When a racing quadcopter noses over, a pair of guards must meet the ground before the camera's lens does. This part is one of the pair. Coordinates are x aft and z up, in mm, from the floor under the craft's centre.

- Fixings: an M3 screw at (-41.7, 9.6) and one at (3.4, 33.5), into supports 15 mm wide that stand between the guards. The upper support's foot runs out under the guards, up to z 29.6. The lower support's lugs lie in the guards' planes from x -37.8 aft and up to z 8.6, and a blend of 1.1 radius leads into them from x -38.9. The nuts on them lie there from x -37.2 aft and up to z 10.5.
- The camera is 22 wide, so its body lies in the guards' planes. It turns about (-29.7, 23.6), sweeps a radius of 12.8, and can slide 10 aft. It tilts from 0 to 60° up, and its body then rises at most 9.9 above that axis.
- The lens, 13.6 across, passes between the guards and reaches 18 from that axis. At 25 to 45° up, with the axis moved 4 aft, it must lie behind the guards.
- Post screws at x -3.5 have heads up to z 32.
- Top of the craft: z 50 at most.
- Load: 100 N down on the crown.
- 200 a year, no tooling.

The guard works in one plane, so I cut it flat: glass-cloth phenolic, 2 mm thick, drilled and routed. A flat piece serves both sides of the craft.

The shape is an arch about a point just below the camera's axis. Its inner radius of 15.7 mm clears the turning camera by about 1 mm. Its outer radius of 20.1 mm puts the lens rim behind it at 25 to 45°, by at least 0.2 mm. Three low teeth reach 21.3 mm and meet the ground first. The crown lies at z 43.

Behind the arch a straight bar runs to the upper screw at z 33.5 and above. This leaves the rear open for the camera to slide back, and passes 1.5 mm over the post screws' heads. The camera's fit under the bar is tight: at 20° up and 10 aft its top edge has only 0.05 mm and may rub. The bar must go up by 0.5 mm, its lower edge to z 34; that gives the camera 0.5 mm at every tilt. Until then, tilt it to 30°, where it has 0.3 mm, before sliding it fully back.

The upper end is an eye of 3.6 mm radius, and the lower end has a nearly square toe. Behind the lower screw the guard's edge runs up to 0.2 mm into the blend of the support's lug, and may not lie flat; that blend must shrink from 1.1 to 0.4 mm radius. Four 2 mm holes take out a little mass. I estimate 85 MPa under 100 N, against 350 for the laminate; that is still to be tested.

CAD program (build123d, mm):

```python
"""Cage hoop. Drawn flat: its x and y are the frame's x and z."""

from math import cos, radians, sin, sqrt
from build123d import *

M3_CLEAR = 3.2
M2 = 2
BASE_T = 4
BASE_Z = 1.6  # the frame stands on the soles of its bumpers
DECK_Z = BASE_Z + BASE_T
STANDOFF_L = 20
TOP_T = 1.5
TOP_Z = DECK_Z + STANDOFF_L
ROOF_Z = TOP_Z + TOP_T
HOOP_T = 2
HOOP_CENTRE = (-29.5, DECK_Z + 16.1)
HOOP_IN_R, HOOP_OUT_R, TOOTH_R = 15.7, 20.1, 21.3
TOOTH_ANGLES, TOOTH_TOP, TOOTH_ROOT = (90, 135, 180), 20, 26
HOOP_EYE_R, HOOP_FILLET = 3.6, 1.2
NOSE_PIN, UPPER_PIN = (-41.7, DECK_Z + 4), (3.4, ROOF_Z + 6.4)
HOOP_BAR_LOW, HOOP_BAR_HIGH = UPPER_PIN[1], UPPER_PIN[1] + 5.2
HOOP_HOLE_R, HOOP_HOLE_ANGLES, HOOP_BAR_HOLE = 17.9, (85, 135, 185), (-13.5, HOOP_BAR_LOW + 2.4)


def polar(radius, angle, centre=(0, 0)):
    return centre[0] + radius * cos(radians(angle)), centre[1] + radius * sin(radians(angle))


def nearest(sketch, point):
    return min(sketch.vertices(), key=lambda v: (v.X - point[0]) ** 2 + (v.Y - point[1]) ** 2)


def on_ring(radius, z, side=1):
    return HOOP_CENTRE[0] + side * sqrt(radius**2 - (z - HOOP_CENTRE[1]) ** 2), z

def at(radius, angle):
    return polar(radius, angle, HOOP_CENTRE)

shoulder, armpit = on_ring(HOOP_OUT_R, HOOP_BAR_HIGH), on_ring(HOOP_IN_R, HOOP_BAR_LOW)
heel_r = HOOP_BAR_HIGH - HOOP_BAR_LOW
throat, heel = (UPPER_PIN[0] - HOOP_EYE_R, HOOP_BAR_LOW), (UPPER_PIN[0] + HOOP_EYE_R, HOOP_BAR_LOW)
toe = (NOSE_PIN[0] - HOOP_EYE_R, NOSE_PIN[1] - HOOP_EYE_R)
shin = (toe[0], HOOP_CENTRE[1] - sqrt(HOOP_OUT_R**2 - (toe[0] - HOOP_CENTRE[0]) ** 2))
instep = on_ring(HOOP_IN_R, NOSE_PIN[1] + HOOP_EYE_R, -1)
roots = [shoulder]
with BuildPart() as hoop:
    with BuildSketch() as outline:
        with BuildLine():
            RadiusArc(heel, (heel[0] - heel_r, HOOP_BAR_HIGH), -heel_r)
            Line((heel[0] - heel_r, HOOP_BAR_HIGH), shoulder)
            for angle in TOOTH_ANGLES:
                rise, fall = at(HOOP_OUT_R, angle - TOOTH_ROOT / 2), at(HOOP_OUT_R, angle + TOOTH_ROOT / 2)
                crest = at(TOOTH_R, angle - TOOTH_TOP / 2), at(TOOTH_R, angle + TOOTH_TOP / 2)
                RadiusArc(roots[-1], rise, -HOOP_OUT_R)
                Line(rise, crest[0])
                RadiusArc(*crest, -TOOTH_R)
                Line(crest[1], fall)
                roots += [rise, fall]
            RadiusArc(roots[-1], shin, -HOOP_OUT_R)
            Polyline(shin, toe, (NOSE_PIN[0], toe[1]))
            CenterArc(NOSE_PIN, HOOP_EYE_R, -90, 180)
            Line((NOSE_PIN[0], instep[1]), instep)
            ThreePointArc(instep, at(HOOP_IN_R, TOOTH_ANGLES[1]), armpit)
            Line(armpit, throat)
            CenterArc(UPPER_PIN, HOOP_EYE_R, 180, 180)
        make_face()
        for corner in (*roots, shin, toe, instep, throat):
            fillet(nearest(outline, corner), HOOP_FILLET)
    extrude(amount=HOOP_T)
    with Locations(NOSE_PIN, UPPER_PIN):
        Hole(M3_CLEAR / 2)
    with Locations(HOOP_BAR_HOLE, *[at(HOOP_HOLE_R, angle) for angle in HOOP_HOLE_ANGLES]):
        Hole(M2 / 2)

result = hoop.part
```
